Four motors hang from this upper deck of a small quadcopter, each lifting with 5 N at (±72.5, ±79.4) mm from the frame's centre, y aft. Each has four M2 threads on a 12 mm circle at 45 degrees, for M2 x 4 button screws, and windings 3.2 mm behind its mounting face. M3 screws fix the deck to columns at (±18.8, -107), (±14.8, -67.3), (±36, ±27.3), (±73.8, ±21.6), (±14.8, 69.3) and (±20.6, 106.8). A controller hangs on M2 screws, 25.5 square, at (0, -87.2), with a USB socket facing up at y = -82.7. A camera liner, 48.8 x 127.3 crossed with 63.2 x 83.8, comes up through the deck at (0, 1); pads on its ends, 130.1 apart outside, must be held down. Battery pod roofs fill bays outboard of x = ±42.3, 50.8 wide narrowing to 35.2. Three 1.1 mm wires run inward from each motor and need cover. We build 150 a year.

Deck and arms are one piece, routed from 2 mm 7075-T6 and black anodised. Windows leave three struts to each motor, 4.9 to 7 mm wide. Even if the narrowest took all 5 N at 60 mm, it would see 5 x 60 / 3.27 = 92 MPa, under a fifth of yield. The middle strut runs straight inward, so the wires can lie under it.

The motor pads are 17.4 across. Their screw seats are 0.5 deep, which leaves 1.5 mm under the head: an M2 x 4 screw then has 2.5 mm in the motor and stops 0.7 short of the windings. The controller's screws get the same seats.

The camera opening is 128.3 long, so it overlaps each of the liner's end pads by 0.9 mm and traps them. An oval window lies over the USB socket. The tail deck has two stepped slots and a cross slot. Window corners are rounded for the cutter, to 0.9 where they meet the pads.

The part in FreeCAD (millimetres):

```python
"""Top plate."""

import math
import FreeCAD as App
import Part
from FreeCAD import Vector

PLATE = 2
INSIDE_R = 0.9  # smallest inside corner of the routed plates
M3_HOLE = 3.2
M2_HOLE = 2.2
M2_SEAT_D, M2_SEAT_DEPTH = 3.8, 0.5  # counterbore for an M2 button head; its depth keeps the motor screws off the windings
NOSE_COLUMN = (18.8, -107)
FRONT_COLUMN = (14.8, -67.3)
WAIST_COLUMN = (36, 27.3)
POD_COLUMN = (73.8, 21.6)
BACK_COLUMN = (14.8, 69.3)
TAIL_COLUMN = (20.6, 106.8)
MOTOR_X, MOTOR_Y = 72.5, 79.4
MOTOR_PCD = 12  # four M2 on a 12 mm circle, the standard face of 20xx motors
PAD_R = 8.7
PAD_HOLE = 6
NOSE_EDGE = [(9.3, -109, 2), (12, -113.6, 3), (24, -113.6, 6)]
TAIL_EDGE = [(25, 112.8, 6), (12.8, 112.8, 3), (9, 116.3, 4)]
ARM_ROOT = (44.8, 34.8, 1.2)
FINGER_BEND = (54, 27.7, 25)
POD_END, FINGER_OUT, FINGER_IN = 77.8, 25.5, 17.9
POD_WINDOW = [(70.6, FINGER_IN, 2), (69.4, 20.6, 1), (42, 25.7, 10.5)]
ARM_WINDOWS = [
    [(38.6, -37.8, 1.5), (73.5, -78, 0), (70, -80.5, 0), (27.4, -72.3, 2.5), (31.3, -58, 10), (31.7, -45.3, 6)],
    [(23.7, -77.3, 4), (62.7, -84.3, 1.2), (62.7, -88.6, 1.2), (27, -106.6, 1.5), (23.7, -102.5, 2)],
    [(40, 37.3, 1.5), (73.5, 77, 0), (70, 79.3, 0), (31.3, 63.6, 2), (31.3, 47, 4)],
    [(30.5, 68.8, 3), (62.8, 82, 1.5), (62.8, 87, 1.5), (25, 105.8, 2), (25, 74, 3)],
]
PLUG_WINDOW = [(2.4, -93.3, 2.5), (4.7, -88, 9), (4.7, -80.3, 9), (2.4, -75.6, 2.5)]
STEPPED_SLOT = [(6.7, 76, 3), (15.3, 76, 4), (15.3, 87.5, 2), (10.6, 90.3, 1), (10.6, 99.3, 1.5), (6.7, 99.3, 1)]
CROSS_SLOT = [(3, 105.5, 12), (7.6, 104.4, 1), (7.6, 110.4, 3)]
STACK_Y, STACK_PITCH = -87.2, 25.5  # standard 25.5 mm square of flight controllers
LINER_Y = 1
TOP_OPENING = ((50.8, 128.3), (64.2, 84.8), 9)
UP = Vector(0, 0, PLATE)


def pair(point):
    return [point, (-point[0], *point[1:])]


def four(point):
    return pair(point) + pair((point[0], -point[1]))


def both_sides(half):
    return half + [(-x, y, r) for x, y, r in reversed(half)]


def polar(radius, angle):
    return radius * math.cos(math.radians(angle)), radius * math.sin(math.radians(angle))


def outline(corners):
    """A face through (x, y, corner radius)."""
    points = [Vector(x, y, 0) for x, y, _ in corners]
    bends = []
    for i, (_, _, r) in enumerate(corners):
        p = points[i]
        back = (points[i - 1] - p).normalize()
        ahead = (points[(i + 1) % len(points)] - p).normalize()
        half = back.getAngle(ahead) / 2
        reach = r / math.tan(half)
        middle = p + (back + ahead).normalize() * (r / math.sin(half) - r)
        bends.append((p + back * reach, middle, p + ahead * reach))
    edges = []
    for i, (start, middle, end) in enumerate(bends):
        edges.append(Part.LineSegment(bends[i - 1][2], start).toShape())
        if corners[i][2] > 0:
            edges.append(Part.Arc(start, middle, end).toShape())
    return Part.Face(Part.Wire(edges))


def pad_corner(before, after, centre):
    """Where the two struts' outer edges meet, so that their rounding is the motor pad."""
    touch = []
    for (x, y, _), side in ((before, 1), (after, -1)):
        dx, dy = x - centre[0], y - centre[1]
        touch.append(math.atan2(dy, dx) + side * math.acos(PAD_R / math.hypot(dx, dy)))
    half = (touch[1] - touch[0]) % math.tau / 2
    x, y = polar(PAD_R / math.cos(half), math.degrees(touch[0] + half))
    return centre[0] + x, centre[1] + y, PAD_R


MOTORS = four((MOTOR_X, MOTOR_Y))
COLUMNS = pair(NOSE_COLUMN) + pair(FRONT_COLUMN) + four(WAIST_COLUMN) + four(POD_COLUMN) + pair(BACK_COLUMN) + pair(TAIL_COLUMN)
MOTOR_HOLES = [polar(MOTOR_PCD / 2, 45 + 90 * k) for k in range(4)]
MOTOR_SCREWS = [(x + u, y + v) for x, y in MOTORS for u, v in MOTOR_HOLES]
STACK_HOLES = four((STACK_PITCH / 2, STACK_PITCH / 2))
STACK_SCREWS = [(x, STACK_Y + y) for x, y in STACK_HOLES]


def upright_edges(shape):
    return [e for e in shape.Edges if abs(e.CenterOfMass.z - PLATE / 2) < 0.01]


def camera_opening(stick, square, radius):
    bars = []
    for width, length in (stick, square):
        half = [(width / 2, LINER_Y - length / 2, radius), (width / 2, LINER_Y + length / 2, radius)]
        bars.append(outline(both_sides(half)).extrude(UP))
    opening = bars[0].fuse(bars[1]).removeSplitter()
    inner = [e for e in upright_edges(opening)
             if abs(abs(e.CenterOfMass.x) - stick[0] / 2) < 0.01 and abs(e.CenterOfMass.y - LINER_Y) < square[1] / 2]
    return opening.makeFillet(1.5, inner)


def arm_window(corners):
    window = outline(corners).extrude(UP)
    for y in (-MOTOR_Y, MOTOR_Y):
        window = window.cut(Part.makeCylinder(PAD_R, PLATE, Vector(MOTOR_X, y, 0)))
    sharp = [e for e in upright_edges(window)
             if abs(math.hypot(e.CenterOfMass.x - MOTOR_X, abs(e.CenterOfMass.y) - MOTOR_Y) - PAD_R) < 0.01]
    return window.makeFillet(INSIDE_R, sharp) if sharp else window


def top_plate():
    finger = [ARM_ROOT, FINGER_BEND, (POD_END, FINGER_OUT, 3.3), (POD_END, FINGER_IN, 3.3), *POD_WINDOW]
    front_finger = [(x, -y, r) for x, y, r in finger]
    half = [*NOSE_EDGE, pad_corner(NOSE_EDGE[-1], front_finger[0], (MOTOR_X, -MOTOR_Y)), *front_finger,
            *reversed(finger), pad_corner(ARM_ROOT, TAIL_EDGE[0], (MOTOR_X, MOTOR_Y)), *TAIL_EDGE]
    windows = [arm_window(corners) for corners in ARM_WINDOWS]
    windows.append(outline(STEPPED_SLOT).extrude(UP))
    windows += [w.mirror(Vector(0, 0, 0), Vector(1, 0, 0)) for w in windows]
    windows.append(outline(both_sides(PLUG_WINDOW)).extrude(UP))
    windows.append(outline(both_sides(CROSS_SLOT)).extrude(UP))
    windows.append(camera_opening(*TOP_OPENING))
    return outline(both_sides(half)).extrude(UP).cut(windows)


holes = [Part.makeCylinder(M3_HOLE / 2, PLATE, Vector(x, y, 0)) for x, y in COLUMNS]
holes += [Part.makeCylinder(PAD_HOLE / 2, PLATE, Vector(x, y, 0)) for x, y in MOTORS]
for x, y in MOTOR_SCREWS + STACK_SCREWS:
    holes.append(Part.makeCylinder(M2_HOLE / 2, PLATE, Vector(x, y, 0)))
    holes.append(Part.makeCylinder(M2_SEAT_D / 2, M2_SEAT_DEPTH, Vector(x, y, PLATE - M2_SEAT_DEPTH)))

result = top_plate().cut(holes)
Part.show(result)
```
